Two parallel rails form a crane bridge and are joined by cross tubes, with no diagonals. When the bridge starts or stops, the frame racks and each tube tries to twist its end out of the rail's side. A part is wanted between tube and rail.

Requirements, measured down from the rail's roof:

- Rail: 180 mm high, 106 mm wide, wall only 4 mm, outer corner radius 8 mm.
- Cross tube: 100 mm wide, 80 mm high, wall 5 mm; its top is 10 mm down. It meets the rail's side squarely.
- Moment at the joint: up to 1.4 kN m about the vertical, in a fast stop.
- A sensor passes close to the rail's side; keep above 110 mm down.
- Permanent joint, dusty hall, 48 a year.

The 4 mm web is the weak member, so this part has to spread the moment along it. Welded directly, the tube would push and pull at its side walls, 100 mm apart, with 14 kN. A plate 180 mm long brings that down to 7.8 kN at its ends.

The plate must be stiff enough to reach those ends. Its overhang beyond the tube is 40 mm, which gives 311 N m on a section 96 x 12 mm, or 135 MPa. S235 takes that.

The height of 96 mm covers the tube with 10 mm above and 6 mm below for the weld, and stays clear of the sensor. The top edge is flush with the roof, where the rail's own corner supports the web. There are no holes. It is laser cut, deburred and painted with the welded bridge.

The part in build123d (millimetres):

```python
"""Tie plate."""

from build123d import *

TIE_PLATE_L, TIE_PLATE_H, TIE_PLATE_T = 180, 96, 12
CUT = Mode.SUBTRACT
width = TIE_PLATE_L
y0 = -TIE_PLATE_H
y1 = 0
thickness = TIE_PLATE_T
holes = ()
corner = 3

with BuildPart() as piece:
    with BuildSketch() as flat:
        with Locations((0, (y0 + y1) / 2)):
            Rectangle(width, y1 - y0)
        if corner:
            fillet(flat.vertices().group_by(Axis.Y)[-1], corner)
        for d, x, y in holes:
            with Locations((x, y)):
                Circle(d / 2, mode=CUT)
    extrude(amount=thickness)

result = piece.part
```
